Turning this screw opens and shuts the air vent of a pump at 10 bar, and it must be fully open within two turns. The vent's seat is the edge of a 2 mm hole. Measured up from that edge, a 4.5 mm bore reaches to 3.7 mm, an M5 x 0.5 thread from there to 9.5, and a cup 10.2 mm wide from there to 13.5. Air leaves by a 1.5 mm side hole centred at 2.9 mm. Fitters use a 5 mm square key, and nothing should stand above the cup's rim. The screw is wet for years but moved seldom; 20,000 a year.

A 90° cone on a sharp edge seals on a thin line, so little force shuts it: 10 bar on a 2 mm hole is only 3 N. One turn lifts the cone 0.5 mm, which opens about 1.9 mm² at the seat. The side hole has 1.8 mm², so the vent is already fully open.

Behind the cone the needle is 3.2 mm thick, which leaves a passage round it to the side hole. The thread is 5 mm long, and after two turns about 4 mm still holds. A short neck of 4.3 mm lets the thread tool run out below the head.

The head is a 5 mm square milled on a 6.6 mm round, so its corners are slightly rounded. It is 3 mm high and ends level with the cup's rim when shut. I turn the screw from C360 brass and nickel-plate it against the water.

CAD program (FreeCAD, mm):

```python
"""Vent screw, as it stands when shut. The seat's edge is at z = -1.5, so each z is 1.5 mm less than the height above that edge."""

import FreeCAD as App
import Part
from FreeCAD import Vector

VENT_H = 12
VENT_CUP_Z = 8
VENT_SQUARE = 5
BLEED_THREAD = 5
BLEED_SEAT_D = 2
BLEED_SEAT_Z = -1.5

HEAD_Z = VENT_CUP_Z + 1
HEAD_D = 6.6
NEEDLE_R = 1.6
NEEDLE_NECK_D = BLEED_THREAD - 0.7
NEEDLE_NECK_L = 1.1
NEEDLE_THREAD_Z = 2.9
NEEDLE = [
    (BLEED_SEAT_D / 2 - 0.5, BLEED_SEAT_Z - 0.5),
    (NEEDLE_R, BLEED_SEAT_Z + NEEDLE_R - BLEED_SEAT_D / 2),
    (NEEDLE_R, NEEDLE_THREAD_Z - 0.9),
    (BLEED_THREAD / 2, NEEDLE_THREAD_Z),
    (BLEED_THREAD / 2, HEAD_Z - NEEDLE_NECK_L),
    (NEEDLE_NECK_D / 2, HEAD_Z - NEEDLE_NECK_L),
    (NEEDLE_NECK_D / 2, HEAD_Z),
    (HEAD_D / 2, HEAD_Z),
    (HEAD_D / 2, VENT_H),
]

profile = [(0, NEEDLE[0][1]), *NEEDLE, (0, VENT_H), (0, NEEDLE[0][1])]
wire = Part.makePolygon([Vector(r, 0, z) for r, z in profile])
screw = Part.Face(wire).revolve(Vector(0, 0, 0), Vector(0, 0, 1), 360)

# Square on the head
square = Part.makeBox(
    VENT_SQUARE,
    VENT_SQUARE,
    VENT_H,
    Vector(-VENT_SQUARE / 2, -VENT_SQUARE / 2, HEAD_Z),
)
flats = Part.makeCylinder(VENT_SQUARE, VENT_H, Vector(0, 0, HEAD_Z)).cut(square)

result = screw.cut(flats)
Part.show(result)
```
